In a survey drone whose rotors turn at about 100 revolutions a second, the autopilot has to be shielded from their vibration. Design the carrier between the autopilot (44 by 84 by 14 mm, 50 g, stuck down with foam tape) and four silicone mounts, which are 8 mm across, have M3 threads in their ends, a stiffness of 0.5 N/mm each, and stand at the corners of a 58 by 86 mm rectangle centred under the autopilot. The sprung mass should settle below 30 Hz, the side walls of the bay are 128 mm apart, and 150 are needed a year.

Here mass helps as well as stiffness. Four mounts give 2 N/mm. For less than 30 Hz the sprung mass must exceed 2,000 / (2π × 30)² = 56 g, and the autopilot alone is 50 g.

A 3 mm plywood plate of 70 by 98 mm adds about 14 g, and the screws a few more. With 68 g the mounts settle at 27 Hz, so by the simple formula about 8% of a 100 Hz shake gets through. A thin plastic sheet would be lighter and would flex under the sensors.

The outline is the mounts' rectangle plus 6 mm all round, with 6 mm corners concentric with the 3.4 mm screw holes. The autopilot's 44 mm width leaves the screw heads free on both sides, so the tray can be unscrewed with the autopilot on it. Laser cutting makes the plate in one operation.

CAD program (CadQuery, mm):

```python
"""Autopilot tray."""

import cadquery as cq

PLY = 3
M3_CLEAR = 3.4
PLATE_MARGIN = 6
TRAY_DAMPERS = (58, 86)


tray = (
    cq.Workplane("XY")
    .rect(TRAY_DAMPERS[0] + 2 * PLATE_MARGIN, TRAY_DAMPERS[1] + 2 * PLATE_MARGIN)
    .extrude(PLY)
    .edges("|Z")
    .fillet(PLATE_MARGIN)
    .faces(">Z")
    .workplane(origin=(0, 0, PLY))
    .rarray(*TRAY_DAMPERS, 2, 2)
    .hole(M3_CLEAR)
)

result = tray
```
